- Keeps a hand-pushed hoist trolley straight on its beam.
- Datum: the beam's centreline. The beam is painted steel tube, 160 mm wide and 60 mm high with 8 mm corners; as delivered it may be up to 1.3 mm wider.
- Four upright steel pillars, 13.9 mm thick, stand 91 mm from the centreline, two on each side. One of these parts goes on each pillar.
- Height free on the pillar: 60.5 mm, between two flat plastic pads, on a beam of nominal height. The beam may be up to 1.9 mm higher; the lower pad is picked to leave 0.5 mm under it, so the free height is always the beam's height and 0.5 mm.
- Side load: about 110 N each, when a 250 kg load hangs 5 degrees out of plumb.
- It must not scratch the paint, and gets no grease.
- 80 a year.

Paint on one side and a steel pillar on the other, without grease, suit acetal. It slides on both and leaves the coat alone.

From the pillar's axis to a beam of nominal width is 91 − 80 = 11 mm. An outside of 21 mm therefore leaves 0.5 mm on each side. A beam 1.3 mm wider would take all of that, so the sleeve is turned to suit the beam that is delivered. That also settles the process: a lathe changes the diameter at no cost, and a mould would fix it.

The bore is 14.5 mm on a 13.9 mm pillar, so the sleeve can roll along the beam as well as slide. Its length of 60.1 mm leaves 0.4 mm between the pads, enough to turn freely, and covers the whole flat side of the tube. Where the beam calls for another lower pad, the sleeve is cut 0.4 mm shorter than the height that this pad leaves free; otherwise a thicker pad could clamp it. The wall of 3.25 mm carries 110 N easily.

CAD program (build123d, mm):

```python
"""Guide sleeve. The origin lies on the pillar's axis, 91 mm from the beam's centreline, at the sleeve's lower end; z points up."""

from build123d import *

STANDING = (Align.CENTER, Align.CENTER, Align.MIN)
TUBE_H = 60
TROLLEY_GAP = 3
LOWER_PAD_T = 2.5
SLEEVE_D = 21
SLEEVE_BORE = 14.5
SLEEVE_PLAY = 0.4
PAD_T = 5
PILLAR_L = PAD_T + TUBE_H + TROLLEY_GAP
SLEEVE_L = PILLAR_L - PAD_T - LOWER_PAD_T - SLEEVE_PLAY


def barrel(d, z0, z1, mode=Mode.ADD):
    """Adds or cuts a cylinder on the z axis."""
    with Locations((0, 0, min(z0, z1))):
        Cylinder(d / 2, abs(z1 - z0), align=STANDING, mode=mode)


with BuildPart() as sleeve:
    barrel(SLEEVE_D, 0, SLEEVE_L)
    Hole(SLEEVE_BORE / 2)

result = sleeve.part
```
